- When a robot vacuum backs into its dock, the dock sucks out the dust bin. This part seals the gap between dock and robot.
- Datum: the docked robot's upright centre axis; heights from the floor. Millimetres.
- Robot's wall: radius 160 at height 18, where it begins, leaning in by 3.4° above. Its port is 56.8 wide, from height 22.4 to 33.
- Dock's mouth: a wall concentric with the robot, radius 162.6 to 164.6, with an opening 60.2 wide from height 21.3 to 35.1.
- The robot may press it with 2 N at most, and may stand 3 off to either side.
- Suction: 16 kPa for about 12 seconds each time.
- Dust, grit and hair pass through; the robot comes and goes several times a day.
- Yearly need: 60,000.

Two newtons is too little to squash a foam ring against a curved, leaning wall, so the seal must bend instead. I mould a thin lip in soft EPDM, about 40 Shore A, which stands up to daily bending.

A collar 1.1 mm thick is glued into the dock's 2 mm wall and leaves 58 × 11.6 mm open. From its front the lip flares out at 40° along the bottom and about 33° along the top and sides, where the robot's wall is farther away; it is about 0.85 mm thick. Bending it by 1 mm should take about 1.5 N, to be tested. Because it flares outward, the air outside presses it onto the robot once suction starts, so the light touch is enough.

The lip's edge follows the robot's cone, so it touches all round at once. Its opening there is 63 mm wide, 3 mm more than the port on each side, which covers the sideways error. Its lowest edge is at 18.8 mm, still on the robot's wall.

The model, in build123d:

```python
"""Mouth seal. A collar in the mouth, and a flared lip of 40 Shore A, 0.85 thick. It is drawn unbent, its edge 0.25 inside the wall of a robot at the datum; the robot backs on 0.75 further, until it has bent the lip by 1, with about 1.5 N; the suction then draws the lip onto its wall."""

from math import radians, sqrt, tan
from build123d import *

def slope(angle):
    return tan(radians(angle))


WALL = 2
RADIUS = 160
SKIRT = 18
LEAN = 3.4
LEDGE = 20.4
DUCT_X = 30
DUCT_ROOF = 33
MOUTH_Z = (15, 44)


def skin(z):
    """The radius of the robot's wall at a height."""
    return RADIUS - (z - SKIRT) * slope(LEAN)


def rect(u0, u1, v0, v1, r=0):
    with BuildSketch() as sketch:
        with Locations(((u0 + u1) / 2, (v0 + v1) / 2)):
            RectangleRounded(abs(u1 - u0), abs(v1 - v0), r) if r else Rectangle(abs(u1 - u0), abs(v1 - v0))
    return sketch.sketch


def port_outline(grow):
    return rect(-DUCT_X + 1 - grow, DUCT_X - 1 + grow, LEDGE + WALL - grow, DUCT_ROOF + 1 + grow, 3 + grow)


MOUTH_R, LIP_T, LIP_FLARE, LIP_IN = RADIUS + 2.6, 1.1, 40, 0.25  # the mouth's face follows the robot, a seal away


def wrapped(outline, radius):
    """The edges of an outline, laid on an upright surface whose radius is a function of the height."""
    points = [[edge @ (k / 6) for k in range(7)] for edge in outline.wire().order_edges()]
    return [Edge.make_spline([Vector(p.X, sqrt(radius(p.Y) ** 2 - p.X**2), p.Y) for p in row]) for row in points]


back, face, tip = lambda z: MOUTH_R + WALL, lambda z: MOUTH_R, lambda z: skin(z) - LIP_IN
flare = (MOUTH_R - tip(MOUTH_Z[0] + 6)) * slope(LIP_FLARE)
rings = [wrapped(port_outline(grow), radius) for grow, radius in ((0, back), (0, face), (flare, tip), (flare + LIP_T, tip), (LIP_T, face), (LIP_T, back))]
with BuildPart() as seal:
    add(Solid(Shell([Face.make_surface_from_curves(a, b) for near, far in zip(rings, rings[1:] + rings[:1]) for a, b in zip(near, far)])).fix())

result = seal.part
```
